This is the visible front of a 65 mm metal toy robot: face, chest and the front of the limbs. It carries fine colour print and must be joined for good to the back half. 100,000 a year.

Datum: x sideways, z up from the floor, seam plane y = 0, front toward −y.

- Back half: flat flange, 0.22 mm thick, from y = 0 to 0.22. Half widths are about 10.8 mm at z = 6 to 16, 16 mm at z = 25 to 48 and 8.2 mm near z = 58; its top is at z = 64.8.
- Base frame to be trapped in the boots: half width 10.45 and half depth 12.15 mm at z = 3.3, smaller above and below.
- Winding shaft: 1.5 mm, along +x at y = 0, z = 19.5.
- Motor tongues end at x = ±14.3, z = 25.6 and may press outward with up to 22 N, shared with the back half.
- At most 14 mm deep; clear of the floor.
- No screws or holes in the artwork.

Fine print on a curved face is easiest to apply while the metal is flat. So the shell is 0.22 mm tinplate, printed, then blanked, drawn and trimmed. All walls open toward the seam, with 0.5° of draft, so the punch can withdraw.

The edge turns out into a flat flange. Seven laps stand on it, at both legs, both arms, both sides of the head and the crown. They fold over the back flange by 0.55 mm, with 0.15 mm of play round its edge, and need no holes.

The boots swell to 10.9 mm half width at z = 3.4 and draw in to 9.9 mm at the ankles and about 9.8 mm at the rim. A frame 10.45 mm in half width cannot leave either way once the shells are closed. The rim stops 0.9 mm above the floor.

Inside, the arms stand about 0.2 mm off the motor's tongues. A half-round notch of 2.2 mm diameter clears the winding shaft by 0.35 mm.

The part in CadQuery (millimetres):

```python
"""Front shell. Face, chest and the front of the limbs, with seven laps."""

import math
import cadquery as cq

HEIGHT = 65
TIN = 0.22  # tinplate
RIM = 0.9  # boot rim above the floor
TRUNK = [
    (0.2, 8.7, 10.4, 6.0, 0, 0, 0, 0),
    (1.0, 9.9, 11.6, 6.0, 0, 0, 0, 0),
    (2.0, 10.6, 12.3, 6.2, 0, 0, 0, 0),
    (3.4, 10.9, 12.6, 6.4, 0, 0, 0, 0),  # boot bead
    (5.0, 10.6, 12.2, 6.6, 0, 0, 0, 0),
    (6.1, 10.0, 11.5, 7.6, 0, 0, 0, 0),
    (7.4, 9.9, 11.3, 8.5, 0, 0, 0, 0),  # ankles
    (13.0, 9.9, 11.3, 8.5, 0, 0, 0.5, 0),
    (15.0, 10.2, 11.3, 8.5, 0, 0, 1.5, 0),  # finger tips
    (15.8, 10.6, 11.3, 8.0, 0, 0, 2.4, 1.5),
    (16.6, 11.1, 11.3, 7.5, 0, 0, 4.0, 2.2),  # crotch
    (18.4, 11.6, 11.9, 6.5, 0, 0, 4.2, 2.3),  # belly
    (22.5, 12.1, 11.9, 6.5, 0, 0, 2.5, 2.6),
    (28.0, 12.3, 11.7, 6.8, 0, 0, 0, 2.5),  # belt
    (43.5, 12.5, 11.7, 6.8, 0.5, 0, 0, 2.4),  # chest
]
FACE = [
    (45.8, 12.4, 11.5, 6.2, 0.6, 0, 0.3, 2.2),
    (47.2, 11.9, 11.1, 5.2, 0.8, 0, 0.7, 1.5),  # shoulders
    (47.9, 10.8, 10.7, 3.9, 1.0, 0, 1.0, 0.5),
    (48.4, 9.4, 10.6, 3.0, 1.4, 0, 1.3, 0),  # neck
    (49.3, 8.8, 10.9, 2.8, 1.7, 0.5, 1.1, 0),  # collar
    (51.6, 8.3, 11.0, 2.8, 1.0, 1.6, 0.5, 0),
    (53.8, 7.6, 10.8, 2.7, 0.3, 3.0, 0, 0),
    (54.8, 7.0, 9.8, 2.6, 0.2, 3.2, 0, 0),  # chin
    (57.4, 6.4, 8.9, 2.5, 0, 2.1, 0, 0),
    (60.8, 5.2, 7.1, 2.4, 0, 0.6, 0, 0),  # brow
    (62.8, 3.3, 5.2, 2.1, 0, 0.1, 0, 0),
]
CROWN = [(63.5, 2.1, 3.2, 2.0, 0, 0, 0, 0), (63.8, 1.3, 1.2, 2.0, 0, 0, 0, 0), (63.87, 1.0, 0.5, 2.0, 0, 0, 0, 0), (63.9, 0.9, 0.1, 2.0, 0, 0, 0, 0)]
WALL_DRAFT = 0.5
ARM_FLAT, ARM_DEPTH = 3.8, 8.2  # the arm's side, and where it has run into the flank
NOSE_Z, NOSE_HIGH, NOSE_HALF, NOSE_UP, NOSE_DOWN, NOSE_BLUNT = 57.4, 2.0, 4.0, 4.2, 3.2, 0.25
FURROW_TOP, FURROW_DEEP, FURROW_HALF = 17.0, 0.2, 1.8  # between the legs
VEE_BLUNT = 0.15
PANEL_W, PANEL_H, PANEL_R, PANEL_Z, PANEL_HIGH, PANEL_SLOPE = 10.0, 10.3, 0.9, 36.3, 0.25, 30
CHEST = TRUNK[-1][2]
SECTION_POINTS = 40  # to a side
SEAM = [(10.0, RIM, 0), (11.3, 1.8, 1.5), (11.3, 5.0, 2), (10.8, 6.2, 1.5), (10.8, 16.0, 1), (13.6, 18.1, 4), (15.9, 24.6, 10),
        (16.0, 48.6, 5), (10.4, 51.1, 2), (8.2, 58.6, 10), (6.0, 62.7, 5), (1.6, 64.8, 4), (0, 64.8, 0)]
ROOT_R, ROOT_HIGH = 0.35, 0.65  # where a wall turns out into its flange
LAP_HOLD, LAP_PLAY, LAP_R = 0.55, 0.15, 0.1  # how far a lap reaches over the back flange; room round that flange's edge; inside radius of the fold
LAP_HIGH, LAP_SPLAY = 1.0, 15  # as the laps stand open
LAPS = [(9, 6.8, 12, 14.5), (12.1, 21.8, 17, 52), (4.5, 52.6, 11, 62.3), (0, 63, 0.9, 66)]  # leg, arm, head, crown: x, z to x, z
NOTCH_D = 2.2  # for the winding shaft
WIND_Z = 19.5


def ease(s):
    s = min(max(s, 0), 1)
    return s * s * (3 - 2 * s)


def even(rows):
    """Rows at small steps, on curves that pass through the given ones and never overshoot them."""
    ends = [(r[0], r[2], r[0] + sum(r[4:7]), r[1] + r[7]) for r in rows]
    steps = [max(math.dist(a[:2], b[:2]), math.dist(a[2:], b[2:])) for a, b in zip(ends, ends[1:])]
    rates = [[(v - u) / h for u, v in zip(a, b)] for a, b, h in zip(rows, rows[1:], steps)]
    slopes = [rates[0], *([3 * p * q * (g + h) / (q * (2 * h + g) + p * (h + 2 * g)) if p * q > 0 else 0 for p, q in zip(a, b)]
                          for a, b, g, h in zip(rates, rates[1:], steps, steps[1:])), rates[-1]]
    out = []
    for k, h in enumerate(steps):
        count = math.ceil(2.6 * math.sqrt(h))
        for t in (i / count for i in range(count)):
            out.append([(1 + 2 * t) * (1 - t) ** 2 * a + t * (1 - t) ** 2 * h * p + t * t * (3 - 2 * t) * b + t * t * (t - 1) * h * q
                        for a, b, p, q in zip(rows[k], rows[k + 1], slopes[k], slopes[k + 1])])
    return out + [rows[-1]]


def section(z, half, depth, full, tilt, vee, bow, arm, outward):
    """Points of one section, from seam to seam, with the arms, the nose, the furrow between the legs and the turn into the flange."""
    fine = []
    for a in (math.radians(k / 4) for k in range(361)):
        r = (math.sin(a) ** full + math.cos(a) ** full) ** (-1 / full)
        across, out = r * math.sin(a), r * math.cos(a)
        y = -depth * out
        x = across * (half + y * math.tan(math.radians(WALL_DRAFT)))
        x += arm * ease((ARM_DEPTH + y) / (ARM_DEPTH - ARM_FLAT))
        up = z + tilt * (1 - out) + bow * across ** 2 + vee * (math.hypot(across, VEE_BLUNT) - VEE_BLUNT) / (math.hypot(1, VEE_BLUNT) - VEE_BLUNT)
        from_tip = math.hypot(x / NOSE_HALF, (up - NOSE_Z) / (NOSE_UP if up > NOSE_Z else NOSE_DOWN), NOSE_BLUNT) - NOSE_BLUNT
        y -= NOSE_HIGH * max(1 - from_tip, 0) ** 2
        y += FURROW_DEEP * ease(1 - x / FURROW_HALF) * ease((FURROW_TOP - z) / 2)
        flare = max(y + ROOT_HIGH, 0) ** 2 / (2 * ROOT_R)
        fine.append((x + flare * outward.x * across, y, up + flare * outward.z))
    run = [0]
    for a, b in zip(fine, fine[1:]):
        run.append(run[-1] + math.dist(a, b) * (1 + ease(1 - a[0] / NOSE_HALF) + 2 * ease(1 + a[1] / 2)))
    left = []
    i = 0
    for k in range(SECTION_POINTS):
        s = run[-1] * k / SECTION_POINTS
        while run[i + 1] <= s:
            i += 1
        a, b = cq.Vector(fine[i]), cq.Vector(fine[i + 1])
        left.append(a + (b - a) * ((s - run[i]) / (run[i + 1] - run[i])))
    left.append(cq.Vector(fine[-1]))
    return [cq.Vector(-p.x, p.y, p.z) for p in left[:0:-1]] + left


def figure(wall):
    """The front half of the figure as a solid, lofted through its sections; with a wall, the room inside it."""
    sizes = even(TRUNK + FACE + CROWN)
    seam = [cq.Vector(r[1] + r[7], 0, r[0] + sum(r[4:7])) for r in sizes]
    outward = [cq.Vector(0, 1, 0).cross(seam[min(i + 2, len(seam) - 1)] - seam[max(i - 2, 0)]).normalized() for i in range(len(seam))]
    rows = [section(*row, way) for row, way in zip(sizes, outward)]
    wires = []
    for i, row in enumerate(rows):
        below, above = rows[max(i - 1, 0)], rows[min(i + 1, len(rows) - 1)]
        points = [p - (row[min(j + 1, len(row) - 1)] - row[max(j - 1, 0)]).cross(above[j] - below[j]).normalized() * wall for j, p in enumerate(row)]
        if row is below or row is above:
            cap = cq.Plane(points[0], normal=(points[-1] - points[0]).cross(points[SECTION_POINTS] - points[0]))
            points = [p.projectToPlane(cap) for p in points]
        wires.append(cq.Wire.assembleEdges([
            cq.Edge.makeSpline(points, parameters=list(range(len(points)))),
            cq.Edge.makeLine(points[-1], points[0]),
        ]))
    return cq.Solid.makeLoft(wires)


def pressing(wall=0):
    """The figure standing out of a flat plate: the outside of a shell, or with a wall its inside. The face looks toward -y."""
    plate = cq.Workplane("XZ", origin=(0, wall - TIN, HEIGHT / 2)).rect(HEIGHT, 1.5 * HEIGHT).extrude(-4)

    inset = wall * math.tan(math.radians(PANEL_SLOPE / 2)) + PANEL_HIGH
    spread = 2 * PANEL_HIGH * math.tan(math.radians(90 - PANEL_SLOPE))
    top, base = (
        cq.Sketch().rect(PANEL_W - 2 * d, PANEL_H - 2 * d).vertices().fillet(PANEL_R - d).reset()
        for d in (inset, inset - spread)
    )
    panel = (
        cq.Workplane("XZ", origin=(0, wall - CHEST - PANEL_HIGH, PANEL_Z))
        .placeSketch(top, base.moved(cq.Location((0, 0, -2 * PANEL_HIGH))))
        .loft()
    )
    return cq.Workplane(obj=figure(wall)).union(plate).union(panel)


def seam_outline(grow=0):
    """The trimmed edge of the flange."""
    corners = SEAM[:-1] + [(-x, z, r) for x, z, r in SEAM[-2::-1]]
    outline = cq.Wire.makePolygon([cq.Vector(x, 0, z) for x, z, _ in corners], close=True)
    for x, z, r in corners[1:-1]:
        corner = min(outline.Vertices(), key=lambda v: math.dist(v.toTuple(), (x, 0, z)))
        outline = outline.fillet2D(r, [corner])
    if grow:
        outline = outline.offset2D(grow, "arc")[0]
    return cq.Workplane("XZ").add(outline).toPending()


def lap_stretches():
    """The stretches of the seam that carry a lap."""
    stretches = cq.Workplane("XZ")
    for x0, z0, x1, z1 in LAPS:
        for side in (1, -1):
            stretches = stretches.union(
                cq.Workplane("XZ")
                .center(side * (x0 + x1) / 2, (z0 + z1) / 2)
                .rect(x1 - x0, z1 - z0)
                .extrude(2 * LAP_HIGH, both=True)
            )
    return stretches


def shell():
    """A drawn and trimmed shell with its flat flange."""
    notch = cq.Workplane("YZ").center(0, WIND_Z).circle(NOTCH_D / 2).extrude(20)
    return (
        pressing()
        .cut(pressing(TIN))
        .intersect(seam_outline().extrude(20, both=True))
        .cut(notch)
    )


def tray(wall, closed):
    """What the turned-up edge of the front flange encloses: to its outside, or with a wall to its inside. Open, it is splayed to lead the back shell in."""
    splay, high = (0, 2 * TIN - wall) if closed else (LAP_SPLAY, LAP_HIGH)
    return (
        seam_outline(LAP_PLAY + (TIN - wall) * math.tan(math.radians(45 - splay / 2)))
        .extrude(wall - TIN - high, taper=-splay)
        .translate((0, wall - TIN, 0))
        .faces("<Y or >Y" if closed else "<Y")
        .edges()
        .fillet(LAP_R + TIN - wall)
    )


def laps(closed):
    """They stand up from the front flange to take the back shell, and are then closed over that one's flange."""
    return (
        tray(0, closed)
        .cut(tray(TIN, closed))
        .cut(seam_outline().extrude(LAP_HIGH))
        .cut(seam_outline(-LAP_HOLD).extrude(-LAP_HIGH))
        .intersect(lap_stretches())
    )


closed = True

result = shell().union(laps(closed))
```
